- Job: carries a profile rail on a welded robot track, and gives it a straight, level seat.
- Below: the top of a steel box beam, 152.4 mm wide with 12.7 mm corner radii and a 6.35 mm wall. The beam is welded into a frame that warps as it cools.
- Above: a rail 45 mm wide and 4,200 mm long, centred on the beam. Its sides are upright for the first 12 mm. M12 × 35 screws every 105 mm have their heads seated 21 mm above the rail's foot.
- The runner blocks' undersides pass 9.5 mm above the rail's foot.
- Load from each block: about 14 kN down or 7 kN up.
- Two pads lie in line under each rail. The shop's mill reaches 3,000 mm in one setting.
- 160 a year.

The frame warps in welding, so the seat has to be cut afterwards. I start from sawn S235 flat bar, 63.5 × 22.2 mm, weld it on, stress-relieve the frame and then mill.

The seat ends up 15.5 mm above the beam. The screws reach 35 − 21 = 14 mm below the rail, so they find full thread in the pad. The beam's 6.35 mm wall alone would give less than half of that.

Along one edge I leave a shoulder 4 mm high, 22.5 mm from the centre line. The rail is pushed against it and comes out straight without a gauge. It meets the rail's upright side and stays 5.5 mm below the passing blocks.

Each pad is 2,100 mm long, half a rail, and fits the mill in one setting. Twenty M12 holes at 105 mm pitch are drilled and tapped after welding, so they follow the milled shoulder.

CAD program (CadQuery, mm):

```python
"""Rail pad."""

import cadquery as cq

PAD_WIDE = 63.5
PAD_HIGH = 15.5
DATUM_HIGH = 4
PAD_LONG = 2100
RAIL_WIDE = 45
RAIL_PITCH = 105
PAD_HOLE = 12  # tapped through

edge, shoulder, top = PAD_WIDE / 2, RAIL_WIDE / 2, PAD_HIGH + DATUM_HIGH

# A seat, and beyond x = shoulder a step.
pad = (
    cq.Workplane("XZ")
    .polyline([(-edge, 0), (edge, 0), (edge, top), (shoulder, top), (shoulder, PAD_HIGH), (-edge, PAD_HIGH)])
    .close()
    .extrude(PAD_LONG / 2, both=True)
)

pad = (
    pad.copyWorkplane(cq.Workplane("XY", origin=(0, 0, PAD_HIGH)))
    .rarray(1, RAIL_PITCH, 1, PAD_LONG // RAIL_PITCH)
    .hole(PAD_HOLE)
)

result = pad
```
